The last piece of a small robot arm, between the final joint and whatever tool is fitted. Lengths run from the joint's output face.

- Joint side: a spigot 55.9 mm across and 11 long, with six M3 radial threads 5.75 mm along, at 30 degrees and every 60. A 3 mm pin at 0 degrees stands out to 31 mm radius. A stretch band, 10 x 1 mm, covers the seam from 0.5 to 10.5 mm. The joint is 66 mm across.
- Tool side: ISO 9409-1-50-4-M6.
- A contact disc, 16 mm across and 6 deep, is pressed in at the centre; its 0.8 mm rim rests on a seat 6 mm below the tool face.
- An M8 cable socket with an 11 mm flange opens sideways, opposite the tool face's pin hole. Wires reach socket and disc through the joint's middle.
- Up to 28 N m in twist or bending.
- No longer than 50 mm; handled daily.
- 120 a year.

Both ends must run true to each other, so this is a turned piece, in 6061-T6 to keep weight off the wrist. It is chrome-plated against daily handling.

The joint end is a 56 mm socket. Six countersunk M3 screws go in radially under the band, where the outside steps down to 63 mm. Twist of 28 N m is 1000 N at the spigot, or 167 N a screw. Bending of 28 N m is harder on them: up to 2 x 28 / (6 x 0.028) = 333 N on one screw. An M3 of class 8.8 shears at about 2400 N, so both are carried. A 3.04 mm slot lets the pin in at one angle only.

The tool end has the standard's 31.5 mm recess, 6 deep, four M6 threads on a 50 mm circle and a 6 mm pin hole. The end wall is 12 mm thick: 6 for the recess and 6 for the contact disc, which fills the 16 mm bore below it.

Between band and end wall the cable socket needs its 11 mm flange. Its hole sits at 24 mm, which leaves 8 mm free toward the band and 0.5 mm toward the end wall. That makes the tool face land at 42. A 44 mm bore behind leaves the wires room.

The cable socket's flange is flat: on the bare 65 mm round it would touch along a line and stand 0.5 mm off at its sides. So the hole has a spot face 12 mm across and 0.5 mm deep. Its flat is 11.4 mm wide across the round, which seats the whole 11 mm flange.

The part in FreeCAD (millimetres):

```python
"""Tool flange. The face is ISO 9409-1-50-4-M6.

The joint's output face is z = 0, and lengths run toward -z: the tool face lies at z = -42.
"""

import FreeCAD as App
import Part
from FreeCAD import Vector

KEY_PIN = (3, 8)
GAP = 0.5
BAND_T = 1
TOOL_L, TOOL_PCD, TOOL_PILOT, TOOL_PLUG_Z = 42, 50, 31.5, 24  # ISO 9409-1-50-4-M6

D = 66
SPIGOT = (56, 11, 42)  # diameter, length, bore
RADIAL = (3, 8, 6)  # thread, length, count
R = D / 2
NECK = D / 2 - GAP
RADIAL_Z = -(SPIGOT[1] + GAP) / 2

CONTACT_D = 16
METRIC = {3: (0.5, 2.5, 3.4, 5.5, 2.5), 6: (1, 5, 6.6, 10, 5)}
Z = Vector(0, 0, 1)


def section(points):
    """Half section of a round piece from (radius, height) corners."""
    corners = [Vector(x, 0, z) for x, z in points]
    return Part.Face(Part.makePolygon(corners + corners[:1]))


def hole_tool(points):
    return section([(0, points[0][1]), *points, (0, points[-1][1])]).revolve(Vector(0, 0, 0), Z, 360)


def drilled(d, depth, above=0.0):
    return hole_tool([(d / 2, above), (d / 2, -depth)])


def tapped(m, depth, above=0.0):
    """A blind thread, drilled three pitches deeper."""
    pitch, core = METRIC[m][:2]
    return hole_tool([(m / 2, above), (m / 2, -depth), (core / 2, -depth), (core / 2, -depth - 3 * pitch)])


def countersunk(m, depth, above=1.0):
    """For ISO 10642."""
    head, shank = 1.12 * m, METRIC[m][2] / 2
    return hole_tool([(head, above), (head, 0), (shank, shank - head), (shank, -depth)])


def holes(tool, places):
    return [tool.transformed(place.toMatrix()) for place in places]


def facing(origin, normal):
    return App.Placement(Vector(*origin), App.Rotation(Z, Vector(*normal)))


def turned(angle):
    return App.Placement(Vector(0, 0, 0), App.Rotation(Z, angle))


FLIP = App.Rotation(Vector(1, 0, 0), 180)


def circle_of(d, count, z=0.0, first=0.0, turn=App.Rotation()):
    return [turned(first + k * 360 / count) * App.Placement(Vector(d / 2, 0, z), turn) for k in range(count)]


def radial_places():
    """The radial screws of a socket, sunk a little under the band."""
    count = RADIAL[2]
    return [turned((k + 0.5) * 360 / count) * facing((NECK - BAND_T - 0.3, 0, RADIAL_Z), (1, 0, 0)) for k in range(count)]


KEY_SLOT = KEY_PIN[0] + 0.04
KEY_SLOT_Z = RADIAL_Z - KEY_PIN[0] / 2 - 0.5

TOOL_PLUG_SEAT = (12, 0.5)  # diameter and depth of the spot face for the cable socket's flat flange
TOOL_PLUG_AT = facing((TOOL_PLUG_SEAT[1] - NECK, 0, -TOOL_PLUG_Z), (-1, 0, 0))  # on the spot face

d, length, _ = SPIGOT
body = section([
    (22, -length), (d / 2, -length), (d / 2, -GAP - 0.5), (d / 2 + 0.5, -GAP),
    (NECK - BAND_T, -GAP), (NECK - BAND_T, GAP - length), (NECK, GAP - length),
    (NECK, 1 - TOOL_L), (NECK - 1, -TOOL_L), (TOOL_PILOT / 2 + 0.5, -TOOL_L), (TOOL_PILOT / 2, 0.5 - TOOL_L),
    (TOOL_PILOT / 2, 6 - TOOL_L), (CONTACT_D / 2, 6 - TOOL_L), (CONTACT_D / 2, 12 - TOOL_L), (22, 12 - TOOL_L),
]).revolve(Vector(0, 0, 0), Z, 360)

cuts = holes(countersunk(RADIAL[0], NECK - d / 2), radial_places())
cuts.append(Part.makeBox(R - d / 2 + 1, KEY_SLOT, -KEY_SLOT_Z, Vector(d / 2 - 1, -KEY_SLOT / 2, KEY_SLOT_Z)))
cuts += holes(tapped(6, 8), circle_of(TOOL_PCD, 4, -TOOL_L, 45, FLIP))
cuts += holes(drilled(6, 7), circle_of(TOOL_PCD, 1, -TOOL_L, 0, FLIP))
cuts += holes(drilled(8, 12, 1), [TOOL_PLUG_AT])
cuts += holes(drilled(TOOL_PLUG_SEAT[0], 0, 1), [TOOL_PLUG_AT])

result = body.cut(cuts)
Part.show(result)
```
